- Closes the rear of a robot's wrist joint over its electronics; people may touch it.
- Datum: z is the housing's axis, x points along its side port, and the two cross at zero.
- Housing end: Ø95 outside, Ø88.6 inside, on a plane through z = 36 that rises toward +x at 16°. A soft seal on it is 2 mm thick when squeezed.
- Four hexagon posts, 5.5 mm across flats, with M3 threads: tops at (18.8, ±24.0, 64.6) and (−11.4, ±28.3, 60.6).
- Screws M3 × 8, each on a sealing washer Ø6 × 0.5, drawn to 250 N at most.
- A loop of wires reaches z = 85 near the axis.
- IP54, taken off for service. 1,000 are needed each year.

A light, closed shell with screw seats at two heights is a moulding job. PC-ABS stands knocks, and the mould parts at the rim. The wall is 2.5 mm, but the rim, which covers the seal and carries the lip, is about 5 mm thick. It sets last and can sink, so the gate belongs there, where the rim can be packed as it sets.

Four bosses come down from the roof to the posts, so the posts set the seal's gap and the screws do not bend the shell. Each boss reaches 1.5 mm over its post with a conical recess that centres it. Above it a Ø6.4 well takes screw and washer, over a 2.5 mm floor. That leaves 5 mm of thread in the post. Bosses and wells have 0.6° of draft.

A lip about 1.5 mm thick reaches 3 mm below the housing's edge with 0.15 mm of play all round. It lines the rim up and shields the seal from inside.

The outside starts at the housing's Ø95 and closes to a tilted Ø67 crown with a 7 mm rounded edge. Its inner face is near z = 89 on the axis, above the wires.

The part in CadQuery (millimetres):

```python
"""Wrist cap."""

import math
import cadquery as cq

TURNING_GAP = 0.5
CLEAR = {3: 3.4}
WEB, END_PLATE, END_SPIGOT, ENCODER_PLATE, BOARD_POST, BOARD_T = 4, 4, 2, 3, 12, 1.6
COLLAR = 2.5  # an output flange's collar
READER = (12, 18, 4)
READ_GAP = 0.5
RING_T = 2
RING_HUB = 4.5
POST_ANGLES = (52, -52, 112, -112)
BRACKET_T = 1

LENGTH, STACK, OVERHANG, BRAKE, POST_PCD = 26.5, 12, 4, (52, 12), 61
BARREL, FRONT, SEAM, SLANT = 95, 65, 36, 16
CAP, CROWN, LEAN, TIP, EDGE, POSTS = 53, 67, 11, 20, 7, (20, 8, 25)
CAP_WALL, CAP_STEP, BOSS_D, WELL_D, DRAFT = 2.5, ((4, 0.15), (9, 7)), 9.6, 6.4, 0.6  # step: height, loss of diameter
MOUTH_WALL, LIP_L, LIP_T, LIP_PLAY = 3.2, 3, 1.5, 0.15  # a cap's lip in its housing's bored mouth
GASKET_GAP = 2

# levels of the drive's stack
shoulder = -LENGTH - COLLAR
stack_z = WEB + 1 + OVERHANG
rim_z = stack_z + STACK + OVERHANG + END_SPIGOT + 1
deck_z = rim_z + END_PLATE
brake_hub = BRAKE[1] + TURNING_GAP
ring_z = deck_z + brake_hub + RING_HUB + RING_T
plate_z = ring_z + READ_GAP + READER[2]
plate_top = plate_z + ENCODER_PLATE
board_z = plate_top + BOARD_POST
top_z = board_z + BOARD_T
seat_z = -FRONT - TURNING_GAP - shoulder


def slanted_plane(x, z, angle):
    """A plane that rises toward +x."""
    a = math.radians(angle)
    return cq.Plane(origin=(x, 0, z), xDir=(math.cos(a), 0, math.sin(a)), normal=(-math.sin(a), 0, math.cos(a)))


def barrel_section(up, inset):
    """A slanted section of the barrel, up from the cap's seat and in from its outside."""
    stretch, r = 1 / math.cos(math.radians(SLANT)), BARREL / 2 - inset
    return cq.Workplane(slanted_plane(0, SEAM + up * stretch, SLANT)).ellipse(r * stretch, r).val()


def cap_body(wall=0):
    """A cap's outside; with wall, the room in it."""
    (rim, slim), (step, less), lip = *CAP_STEP, MOUTH_WALL + LIP_PLAY + LIP_T
    skirt = [(-LIP_L - 0.5, lip - 0.1), (step - 1.6, lip + 0.05)] if wall else [(GASKET_GAP, 0), (rim, slim / 2)]
    slant = math.radians(SLANT)
    crown_z = SEAM + CAP / math.cos(slant) - LEAN * math.tan(slant)
    crown = (
        cq.Workplane(slanted_plane(-LEAN, crown_z, TIP))
        .workplane(offset=-wall)
        .circle(CROWN / 2 - 0.8 * wall)
        .val()
    )
    sections = [barrel_section(*row) for row in (*skirt, (step, less / 2 + wall))]
    body = cq.Workplane(obj=cq.Solid.makeLoft([*sections, crown], True))
    return body.faces(">Z").edges().fillet(max(EDGE - wall, wall / 2))


def post_tops():
    """Where a cap's four bosses stand on the drive's posts."""
    near = top_z + seat_z + POSTS[0] + BRACKET_T + POSTS[1]
    far = top_z + seat_z + POSTS[2]
    r = POST_PCD / 2
    return [
        (r * math.cos(math.radians(a)), r * math.sin(math.radians(a)), z)
        for a, z in zip(POST_ANGLES, (near, near, far, far))
    ]


def on_posts(piece):
    return cq.Workplane("XY").pushPoints(post_tops()).eachpoint(lambda loc: piece.moved(loc))


def drafted(d, z0, z1):
    """A boss or well that widens toward +z."""
    widening = (z1 - z0) * math.tan(math.radians(DRAFT))
    return cq.Solid.makeCone(d / 2, d / 2 + widening, z1 - z0, cq.Vector(0, 0, z0))


room = (
    cap_body(CAP_WALL)
    .cut(on_posts(drafted(BOSS_D, -1.5, 60)))
    .union(on_posts(cq.Solid.makeCone(3.8, 3.3, 2, cq.Vector(0, 0, -2))))  # each boss centres on its post
)

lip = cq.Solid.makeLoft(
    [
        barrel_section(up, MOUTH_WALL + LIP_PLAY + more)
        for up, more in ((-LIP_L, 0.4), (1 - LIP_L, 0.02), (GASKET_GAP + 1, -0.04))
    ],
    True,
)

screw_hole = cq.Solid.makeCylinder(CLEAR[3] / 2, CAP_WALL + 1.1, cq.Vector(0, 0, -0.6))

result = (
    cap_body()
    .union(cq.Workplane(obj=lip))
    .cut(room)
    .cut(on_posts(drafted(WELL_D, CAP_WALL, 60)))
    .cut(on_posts(screw_hole))
)
```
